- Stops dusty air from passing round the filter in a vacuum cleaner's bin.
- It sits between a filter frame and a flat bin wall. The frame's face is 34.3 mm high and 96 wide, of which a 3° guide wedge takes 3 mm on each side, with a window of 27.3 x 83 mm in the middle.
- With the filter home, 2.1 mm remain between frame and wall. The air leaves through a slot in the wall, 54 mm wide and 8.6 high, whose lower edge is level with the window's.
- The filter slides down the wall as it goes in, moving toward it by a slight wedge action. It comes out with the frame for every cleaning.
- Air pressure across the joint: about 1 kPa. Dust, and water from rinsing.
- 100,000 needed a year.

Foam fills an uneven gap with little force, which matters because a finger pushes the filter home. A 3 mm sheet squeezed to 2.1 mm is compressed by 30 %: enough to follow a slightly bowed wall, without flattening the foam for good.

The ring's opening equals the frame's window, 27.3 x 83 mm, so no foam hangs in the air stream. Outside it measures 33.5 x 89.8 mm, a little less than the frame's 34.3 x 90 mm between the wedges, so it does not stick out past the frame's edges. That leaves bands 3.1 to 3.4 mm wide, about as wide as the foam is thick, so they do not roll over. Corners are rounded, 2 mm outside and 1 mm inside, against tearing.

The foam does rub on the wall. The wedges squeeze it by its 0.9 mm over the last 0.9 / tan 3° = 17 mm of the way, and there its lower band crosses the slot. With 3 mm to go the squeeze is 0.9 - 3 x tan 3° = 0.74 mm, so the foam can swell into the slot and catch on its lower edge. Push the filter home a hundred times in a first bin; if the foam frays or peels, take one with a smooth skin on the wall's side.

It is glued to the frame, not to the wall, and so gets rinsed with it. One stroke of a steel-rule die cuts the ring.

The part in build123d (millimetres):

```python
"""Filter seal."""

from build123d import *

DRAFT = 1
FILTER_SIZE = (34.3, 90, 12)
FILTER_SEAL_W = 3.5
FILTER_SEAL_T = 3


def oblong(x0, x1, y0, y1, r=0):
    return polygon([(x0, y0), (x1, y0), (x1, y1), (x0, y1)], r)


def centred(length, width, r=0, at=(0, 0)):
    return oblong(at[0] - length / 2, at[0] + length / 2, at[1] - width / 2, at[1] + width / 2, r)


def polygon(points, r=0):
    with BuildSketch() as outline:
        Polygon(*points, align=None)
        if r:
            fillet(outline.vertices(), r)
    return outline.sketch


def drafted(outline, z0, z1, draft=DRAFT):
    """The outline at z0, narrowing toward z1."""
    face = outline.face() if outline.face().normal_at().Z > 0 else -outline.face()
    rise = Vector(0, 0, abs(z1 - z0))
    body = Solid.extrude_taper(face, rise, draft) if draft else Solid.extrude(face, rise)
    return (body if z1 > z0 else body.mirror(Plane.XY)).moved(Location((0, 0, z0)))


def raise_up(outlines, z0, z1, draft=DRAFT, mode=Mode.ADD):
    """One outline, or a list of them."""
    add([drafted(outline, z0, z1, draft) for outline in (outlines if isinstance(outlines, list) else [outlines])], mode=mode)


def pocket(outlines, z0, z1, draft=DRAFT):
    raise_up(outlines, z0, z1, draft, Mode.SUBTRACT)


height, width, _ = FILTER_SIZE
with BuildPart() as seal:
    raise_up(centred(height - 0.8, width - 0.2, 2), 0, FILTER_SEAL_T, 0)
    pocket(centred(height - 2 * FILTER_SEAL_W, width - 2 * FILTER_SEAL_W, 1), 0, FILTER_SEAL_T, 0)

result = seal.part
```
